- Datum: an M4 hole in a flat steel strip that lies across a toy car, at the strip's top. x runs to the rear and z up.
- The strip is 0.8 mm thick and 9.8 mm wide.
- Behind it lies a round motor can, 32.6 mm across, with its axis parallel to the strip at x = 23.55, z = 21.5 mm.
- The piece must steady the can on the strip with this one hole.
- The can slides in endwise in the factory. A child later pushes can and piece onto the strip from the rear.
- Beside the hole, 5.1 mm to the left, stands another bracket.
- Load: a child leaning on the solar panel presses 13 N through the can's axis, forward and down at 58° below level.
- Yearly need: 10,000.

A band of the set's 0.8 mm DC01 wraps the can over about 250°, so the can cannot lift out. Its inner radius is 16.3 mm, the can's own.

Both ends run forward as ears, one over the strip and one under it. The gap between them is the strip's 0.8 mm, so a single screw draws them solid and the piece cannot rock. It also lets the child slide the ears on from the rear.

The width of 9.8 mm, with round ends about the hole, stays 0.2 mm clear of the neighbouring bracket.

The 13 N passes only 4.7 mm from the strip's rear edge, so it bends the ears there with 61 N mm. If one ear took it all, the stress would be 61/(9.8 × 0.8²/6) = 58 MPa, well below yield. The piece is stamped, bent and rolled, then nickel plated.

The part in CadQuery (millimetres):

```python
"""Motor clip. A band that steadies the can's middle. Its ears lie over and under the cross strip, and one screw draws them solid on it."""

from math import asin, atan2, cos, degrees, dist, radians, sin, tan
import cadquery as cq

HOLE = 4.3
WIDTH = 9.8  # of every strip
SHEET = 0.8
BEND_R = 0.8
LEG = 6.8  # from a bracket's first hole to the outside of its other leg
REAR_STRIP_X = 80
WHEEL_D, WHEELBASE = 50, 110
MODULE = 1
DRIVE_TEETH = 25
AXLE_TEETH = 40
MESH_PLAY = 0.3
MESH_ANGLE = 102.5  # from the rear axle to the output shaft
CAN_BORE = 31
CAN_D = CAN_BORE + 2 * SHEET
OUTPUT_X = -3  # motor and output shaft stand in line, off the can's axis
CLIP_HEEL_X = 7


def polar(radius, angle, centre=(0, 0)):
    return centre[0] + radius * cos(radians(angle)), centre[1] + radius * sin(radians(angle))


def slope(a, b):
    return degrees(atan2(b[1] - a[1], b[0] - a[0]))


AXLE_Z = WHEEL_D / 2
RAIL_TOP = AXLE_Z + LEG
DECK_Z = RAIL_TOP + SHEET
CENTRES = MODULE * (DRIVE_TEETH + AXLE_TEETH) / 2 + MESH_PLAY
EYE_X = OUTPUT_X + CENTRES
CAN_AXIS = polar(EYE_X, MESH_ANGLE, (WHEELBASE, AXLE_Z))
CLIP_CENTRE, CLIP_R = (CAN_AXIS[0] - REAR_STRIP_X, CAN_AXIS[1] - DECK_Z), (CAN_D + SHEET) / 2
CLIP_LEG_X, CLIP_HEEL = CLIP_CENTRE[0] - CLIP_R, (CLIP_HEEL_X, -1.5 * SHEET)
CLIP_RISE = slope(CLIP_HEEL, CLIP_CENTRE) - degrees(asin(CLIP_R / dist(CLIP_HEEL, CLIP_CENTRE)))  # of its lower leg
CLIP_END = polar(CLIP_R, CLIP_RISE - 90, CLIP_CENTRE)

start = (CLIP_LEG_X, CLIP_CENTRE[1])
bend = BEND_R + SHEET / 2  # radius at the middle of the sheet
setback = bend * tan(radians(CLIP_RISE / 2))  # from the heel's corner to the ends of its bend

# middle of the sheet, closed behind the ears
loop = (
    cq.Workplane("XZ")
    .moveTo(-WIDTH, SHEET / 2)
    .lineTo(CLIP_LEG_X - bend, SHEET / 2)
    .tangentArcPoint((CLIP_LEG_X, SHEET / 2 + bend), relative=False)
    .lineTo(*start)
    .threePointArc(polar(CLIP_R, 45, CLIP_CENTRE), CLIP_END)
    .lineTo(*polar(setback, CLIP_RISE, CLIP_HEEL))
    .tangentArcPoint((CLIP_HEEL[0] - setback, CLIP_HEEL[1]), relative=False)
    .lineTo(-WIDTH, CLIP_HEEL[1])
    .close()
    .val()
)
clip = (
    cq.Workplane("XZ")
    .newObject(loop.offset2D(SHEET / 2) + loop.offset2D(-SHEET / 2))
    .toPending()
    .extrude(WIDTH / 2, both=True)
)

# round the ears, which also opens the loop
waste = (
    cq.Workplane("XY")
    .box(2 * WIDTH, 2 * WIDTH, 6 * SHEET)
    .translate((-WIDTH, 0, 0))
    .cut(cq.Workplane("XY").circle(WIDTH / 2).extrude(3 * SHEET, both=True))
)
screw_hole = cq.Workplane("XY").circle(HOLE / 2).extrude(3 * SHEET, both=True)
clip = clip.cut(waste).cut(screw_hole)

result = clip
```
